Five small hydraulic cylinders push up against the head of a grapple's column, and an oil manifold is bolted on top. This plate ties them together. Positions are from the column's axis.

- Below: a welded tube, 18 mm outside and 15 mm bore.
- Five pairs of upright ears, 72° apart. Each ear is 1.5 mm thick, with a tab 3 mm long on top, centred 12.4 mm out and 2.95 mm to either side of the pair's middle. The ears are also welded to the tube.
- Above: a flange 31 mm across and 2 mm thick, held by five M2 x 4 countersunk screws at 12.4 mm radius, one on each pair's middle line.
- A turning nut, 14 mm across, hangs down through the centre.
- The cylinder eyes pass 0.7 mm below the plate, so no screw may stand out there.
- Each cylinder pushes up to 201 N.

The screws settle the thickness. A 4 mm screw through a 2 mm flange has 2 mm left, so a 2 mm plate gives five turns of M2 thread and the tip ends flush, clear of the cylinder eyes.

I laser-cut the plate from stainless 304, which welds to the tube and ears without tooling. It is 33 mm across, 1 mm beyond the flange all round. The centre hole is 15 mm, matching the tube's bore, and leaves 0.5 mm round the nut.

Ten slots, 3.2 by 1.7 mm, locate the ears with 0.1 mm of play on each side. Each screw hole lies between two slots with 1.1 mm of metal to either. That is thin, but the ears' welds to the tube share the cylinder thrust. The threads are tapped after welding, so that heat and spatter cannot spoil them.

CAD program (FreeCAD, mm):

```python
"""Head plate."""

import FreeCAD as App
import Part
from FreeCAD import Vector

TINES = 5
PLAY = 0.2  # of a tab in its slot, and beside a hinged piece
CORE_SCREW = 2
EAR_T = 1.5
COLUMN_D, COLUMN_WALL = 18, 1.5
COLUMN_BORE = COLUMN_D - 2 * COLUMN_WALL
HEAD_T = 2
HEAD_D = 33
HEAD_TAB = 3
HEAD_TAB_X = 12.4
CAP_EYE_W = 4
HEAD_EAR_Y = CAP_EYE_W / 2 + PLAY
FLANGE_SCREW_R = 12.4

plate = Part.makeCylinder(HEAD_D / 2, HEAD_T)
cuts = [Part.makeCylinder(COLUMN_BORE / 2, HEAD_T + 2, Vector(0, 0, -1))]

slot_l = HEAD_TAB + PLAY
slot_w = EAR_T + PLAY
for i in range(TINES):
    angle = i * 360 / TINES
    tools = [
        Part.makeBox(slot_l, slot_w, HEAD_T + 2,
                     Vector(HEAD_TAB_X - slot_l / 2, y - slot_w / 2, -1))
        for y in (-HEAD_EAR_Y - EAR_T / 2, HEAD_EAR_Y + EAR_T / 2)
    ]
    tools.append(Part.makeCylinder(CORE_SCREW / 2, HEAD_T + 2, Vector(FLANGE_SCREW_R, 0, -1)))
    for tool in tools:
        tool.rotate(Vector(0, 0, 0), Vector(0, 0, 1), angle)
        cuts.append(tool)

result = plate.cut(cuts)
Part.show(result)
```
